- Permanent pivot for the hand lever that switches a drum's snares on and off.
- Stack, from the back:
  - fixed steel plate, 2 mm, with a 3.2 mm hole and 11 mm of free space behind it
  - running gap, 0.15 mm
  - lever, 2 mm, with a 5.3 mm hole
  - DIN 137 wave washer for M5, 0.5 mm when flat
- The washer must stay pressed on the lever, so that friction keeps the mechanism still and quiet, yet the lever must turn by thumb through 95°.
- Side load from the lever: 150 N.
- Greased, outdoors, never dismantled.
- 6,000 a year.

The lever must turn freely however hard the rivet is set, so the length that governs the friction cannot depend on the riveting. A shoulder does this: 5 mm across and 2.65 mm long, it seats on the fixed plate and holds the head at a set distance. Lever, gap and flattened washer add up to the same 2.65 mm, so the washer stays almost flat and pressing.

The 10 mm head, 1.8 mm thick, covers the washer. Behind the shoulder a 3 mm shank passes through the plate, and its end is upset to a tail 4.5 mm across and 1.5 mm high.

The shank is the weak section. With 150 N acting 1.15 mm above the plate, bending gives 150 x 1.15 / 2.65 = 65 MPa, which is modest for steel. C10C is soft enough to head cold and to upset in place; nickel plating protects it.

The part in OpenSCAD (millimetres):

```openscad
// Pivot rivet. Its head presses a wave washer on the lever, whose friction keeps the linkage still and quiet, on or off.

$fn = 96;

WAVE_T = 0.5;  // DIN 137 wave washers, pressed flat
SHEET_T = 2;
PLAY = 0.15;
RIVET_D = 3;
RIVET_HEAD_H = 1.8;
RIVET_TAIL = 4.5;
RIVET_TAIL_H = 1.5;
PIVOT_D = 5;
PIVOT_HEAD = 10;
shoulder = PIVOT_D;
neck = PLAY + SHEET_T + WAVE_T;
head = PIVOT_HEAD;
fillet = 0.4;

top = neck + RIVET_HEAD_H;
bottom = -SHEET_T - RIVET_TAIL_H;

// Points of a quarter circle, counterclockwise from angle a
function arc(x, y, r, a) =
    [for (i = [0 : 12]) [x + r * cos(a + i * 7.5), y + r * sin(a + i * 7.5)]];

module rivet() {
    rotate_extrude()
        polygon(concat(
            [[0, bottom]],
            arc(RIVET_TAIL / 2 - fillet, bottom + fillet, fillet, -90),
            [
                [RIVET_TAIL / 2, -SHEET_T],
                [RIVET_D / 2, -SHEET_T],
                [RIVET_D / 2, 0],
                [shoulder / 2, 0],
                [shoulder / 2, neck],
                [head / 2, neck]
            ],
            arc(head / 2 - fillet, top - fillet, fillet, 0),
            [[0, top]]
        ));
}

rivet();
```
